- Covers the gears of one quadcopter rotor and holds the upper bearing of its shaft.
- Datum: shaft axis at the pod's underside, z up; mm.
- Pod: 17.2 across, rim at z 8, with a centring spigot 16 across and 0.6 high.
- Arm: 9.6 wide, on the -x side; it rises beside the cap to about z 13.1, its end hollowed to 17.4 across.
- Two 1.4 mm screws rise through the pod at (0, ±9.7), ending at z 11.2.
- Bush: 4 across, 3.6 over its flats, 2 long, its lower face at z 9.8. It mustn't turn.
- Gear below: 14.3 across, web top z 8, hub top z 9.1. The shaft's collar, 2.6 across, bears on the bush.
- Rotor hub above: a neck 3.6 across reaches down to z 13.1; its plate starts at z 17.6.
- Loads: 0.48 N lift; about 35 N sideways at the bush when the hub is knocked; 14 N from a hand on the cap.
- 800,000 a year.

Gears mesh properly only if this bearing stands over the one in the pod. The cap's rim therefore fits the 16 mm spigot without play, and the bush seat is moulded in the same piece, so no separate bearing carrier can shift.

ABS is injection moulded with walls of about 1.1 mm. If the roof's raised edge were solid, it would miss that: it would be up to 1.9 mm thick and sink as it cools. Its underside therefore has a V-shaped groove 1 mm wide and 0.8 mm deep, centred on a radius of 6.4 mm, which leaves 1 to 1.2 mm round it. The bush presses 0.04 mm tight into a seat with two flats, which keep it from turning. The seat's roof takes the lift.

The roof is dished, with a well 4.4 mm across down to z 12.7. The rotor hub's neck can sink into it, which keeps the hub low. The top at z 16.2 leaves 1.4 mm under the hub's plate.

Two stubs outside the wall take the screws. They close over pilot holes 3.7 mm deep, and a web ties each one to the cap. Seat and pilots all open downward, so one core forms them.

The model, in CadQuery:

```python
"""Gear cap."""

import math
import cadquery as cq

WALL = 1.0
RIB = 0.9
DRAFT = 0.7
TIGHT = 0.04
SLOPE = math.tan(math.radians(DRAFT))
PILOT_D = 1.1
PILOT_DEPTH = 3.7
POD_D, POD_WALL, POD_SEAM, POD_LIP, CAP_TOP, CAP_DISH = 17.2, 1.1, 8, 0.6, 16.2, 15.2
SPIGOT_R = 8  # centres the cap and its bush without play
LUG_Y = 9.7
STUB_D = 3.1
STUB_TOP = 12.4
BUSH_D = 4
BUSH_FLATS = 3.6
BUSH_L = 2
BUSH_Z = 9.8
BUSH_BOSS = 6
CAP_FLOOR = BUSH_Z + BUSH_L + RIB
HUB_NECK = 3.6


def rib(x0, x1, y0, y1, root_z, free_z):
    """A rib of these sizes at its free edge, thicker at its root."""
    high = free_z - root_z
    spread = 2 * SLOPE * high
    return (
        cq.Workplane("XY", origin=((x0 + x1) / 2, (y0 + y1) / 2, root_z))
        .rect(abs(x1 - x0) + spread, abs(y1 - y0) + spread)
        .extrude(high, taper=DRAFT)
    )


def post(at, d, root_z, free_z):
    """A round boss or core pin, d across at its free end."""
    high = free_z - root_z
    return cq.Workplane(obj=cq.Solid.makeCone(d / 2 + SLOPE * high, d / 2, high, cq.Vector(*at, root_z)))


LUGS = [(0, LUG_Y), (0, -LUG_Y)]


def bush_seat(mouth_z, floor_z):
    """Two flats keep the bush from turning; the seat's roof and the shaft's collar shut it in."""
    flat = (BUSH_FLATS - TIGHT) / 2
    depth = floor_z - mouth_z
    seat = cq.Workplane("XY", origin=(0, 0, mouth_z)).circle((BUSH_D - TIGHT) / 2).extrude(depth)
    flats = cq.Workplane("XY", origin=(0, 0, mouth_z - 1)).rect(2 * BUSH_D, 2 * flat).extrude(depth + 2)
    lead_in = cq.Solid.makeCone(BUSH_D / 2 + 0.2, flat - 0.05, 0.4, cq.Vector(0, 0, mouth_z))
    return seat.intersect(flats).union(cq.Workplane(obj=lead_in))


r, z = POD_D / 2, BUSH_Z
outside = [(r, POD_SEAM), (r - 0.07, 12.9), (r - 0.35, 13.1), (r - 0.38, 14.3), (6.7, CAP_TOP), (5.7, CAP_TOP), (5.4, CAP_DISH)]
middle = [(HUB_NECK / 2 + 0.4, CAP_DISH), (HUB_NECK / 2 + 0.36, CAP_FLOOR), (1.3, CAP_FLOOR), (1.3, z), (BUSH_BOSS / 2 + 0.1, z), (BUSH_BOSS / 2 + 0.15, CAP_DISH - WALL)]
rebate = POD_SEAM + POD_LIP + 0.1
groove = [(5.9, CAP_DISH - WALL), (6.4, CAP_DISH - WALL + 0.8), (6.9, CAP_DISH - WALL)]  # keeps the roof's raised edge from sinking
inside = [*groove, (7.25, 13.4), (7.3, 12.6), (r - POD_WALL - 0.05, 12.2), (r - POD_WALL, rebate), (SPIGOT_R, rebate), (SPIGOT_R, POD_SEAM + 0.1), (SPIGOT_R + 0.1, POD_SEAM)]

part = (
    cq.Workplane("XZ")
    .polyline(outside + middle + inside)
    .close()
    .revolve(360, (0, 0, 0), (0, 1, 0))
    .cut(bush_seat(z, z + BUSH_L))
)

for x, y in LUGS:
    side = math.copysign(1, y)
    stub = post((x, y), STUB_D, POD_SEAM, STUB_TOP - 1)
    tip = cq.Solid.makeCone(STUB_D / 2, 0.6, 1.3, cq.Vector(x, y, STUB_TOP - 1))
    web = rib(-0.6, 0.6, side * (r - 0.45), y, POD_SEAM, 14.5)
    # the web's free edge slopes down towards the outside
    below = (
        cq.Workplane("YZ")
        .polyline([
            (y - side * 2, POD_SEAM - 1),
            (y + side, POD_SEAM - 1),
            (y + side, STUB_TOP - 0.75),
            (y - side * 2, STUB_TOP + 1.5),
        ])
        .close()
        .extrude(2, both=True)
    )
    part = part.union(stub).union(cq.Workplane(obj=tip)).union(web.intersect(below))

pilots = (
    cq.Workplane("XY", origin=(0, 0, POD_SEAM - 1))
    .pushPoints(LUGS)
    .circle(PILOT_D / 2)
    .extrude(PILOT_DEPTH + 1)
)

result = part.cut(pilots)
```
